This shaft brings a toy robot's arm drive out to the shoulder. Heights are along its axis, from the gearbox's parting plane.

- A loose PA6 gear, bore 5.02 mm, sits from 5 to 9 mm. Its upper face has eight teeth, 0.6 mm high, from radius 4.5 to 6.7 mm, with 60° flanks; they must drive the shaft without play and ride out at about 0.2 N m.
- A spring under the gear, 5.2 mm inside, rests on a cup. The cup bears on the shaft's lower end at -3.5 mm, and a 2.3 mm tapping screw reaches 6 mm into the shaft.
- The lid's bearing runs from 11.55 to 17 mm, with a bore that narrows from 8.6 to 8.47 mm.
- The arm's hub has a hexagonal socket from 26.5 to 36.5 mm, which narrows from 6.68 to 6.47 mm across flats. It must not rattle. The hub has its own bearings.
- Yearly need: 200,000.

The hub carries the arm's weight in its own bearings, so this shaft sees little but torque, and 0.2 N m is mild enough for acetal. It is moulded on end and parts at its widest place, the clutch flange.

The flange is 14 mm across and 1.65 mm thick, with its face at 9.7 mm. Eight teeth on it match the gear's, and the 0.7 mm gap lets their flanks bear before their tips touch.

Below it a 4.9 mm stem carries the gear, with a 1.85 mm pilot hole for the screw. Above it the journal tapers from 8.4 to 8.2 mm and keeps 0.2 mm of clearance along the lid's tapered bore.

The end is a hexagon that tapers by 0.6° a side and is 0.08 mm larger than its socket, so it wedges tight. A core from 3.4 to 4 mm keeps the upper walls between 1.3 and 2.5 mm. Torsion there is about 200 / 53 = 4 MPa.

The part in CadQuery (millimetres):

```python
"""Output shaft."""

import math
import cadquery as cq

RIB_DRAFT = 0.6
PLAY = 0.1  # between pieces that lie in each other
PILOT_D = 1.85
BOX_FLOOR = 1.65
ARM_LID = 13.2
CLUTCH_Z_SPAN = (5, 9)
DOGS, DOG_H, DOG_R = 8, 0.7, (4.5, 7)  # the clutch's face teeth
OUTPUT_D = 8
OUTPUT_END = 36
OUTPUT_STEM = 4.9
OUTPUT_HEX, OUTPUT_HEX_FROM = 6.9, 20  # across flats at its root, from where it tapers
CLUTCH_SPRING = dict(wire=0.7, outer=6.6, active_coils=4, free_length=11.2, fitted_length=8.5)


def tan(angle):
    return math.tan(math.radians(angle))


def mirrored(half):
    """An outline from its right half."""
    return [*half, *((-p[0], *p[1:]) for p in reversed(half) if p[0])]


def revolved(*corners):
    return cq.Workplane("XZ").polyline(corners).close().revolve(360, (0, 0, 0), (0, 1, 0))


SPRING_SEAT = CLUTCH_Z_SPAN[0] - CLUTCH_SPRING["fitted_length"]


def dogs(z, way, turn):
    """The clutch's ring of face teeth. They bear on their flanks, at 60 degrees, with their tips clear, and so have no play."""
    inner, outer = DOG_R[0], DOG_R[1] - 0.3

    def section(r):
        foot, tip = (r * tan(90 / DOGS) + (DOG_H / 2 - h) / tan(60) for h in (0, DOG_H - PLAY))
        half = [(foot, -0.3), (foot, 0), (tip, DOG_H - PLAY)]
        return [(y, z + way * h) for y, h in mirrored(half)]

    dog = (
        cq.Workplane("YZ", origin=(inner, 0, 0))
        .polyline(section(inner)).close()
        .workplane(offset=outer - inner)
        .polyline(section(outer)).close()
        .loft(ruled=True)
    )
    return [dog.rotate((0, 0, 0), (0, 0, 1), turn + 360 * k / DOGS) for k in range(DOGS)]


def output_hexagon(end):
    """The shaft's tapered end, which wedges in the arm's hub."""
    return (
        cq.Workplane("XY", origin=(0, 0, OUTPUT_HEX_FROM))
        .polygon(6, 2 * OUTPUT_HEX / math.sqrt(3))
        .extrude(end - OUTPUT_HEX_FROM, taper=RIB_DRAFT)
    )


face, back, r = CLUTCH_Z_SPAN[1] + DOG_H, ARM_LID - BOX_FLOOR - 0.2, OUTPUT_D / 2
shaft = revolved((0, SPRING_SEAT), (OUTPUT_STEM / 2 - 0.12, SPRING_SEAT), (OUTPUT_STEM / 2, face),
                 (DOG_R[1], face), (DOG_R[1], back), (r + 0.2, back), (r + 0.1, OUTPUT_HEX_FROM), (0, OUTPUT_HEX_FROM))
shaft = shaft.union(output_hexagon(OUTPUT_END))
for dog in dogs(face, -1, 180 / DOGS):
    shaft = shaft.union(dog)
shaft = shaft.faces(">Z").edges().chamfer(0.3)
shaft = shaft.cut(
    revolved((0, SPRING_SEAT), (PILOT_D / 2 + 0.2, SPRING_SEAT), (PILOT_D / 2, SPRING_SEAT + 0.3), (PILOT_D / 2 - 0.14, back),
             (1.7, back), (2, OUTPUT_END), (0, OUTPUT_END))
)

result = shaft
```
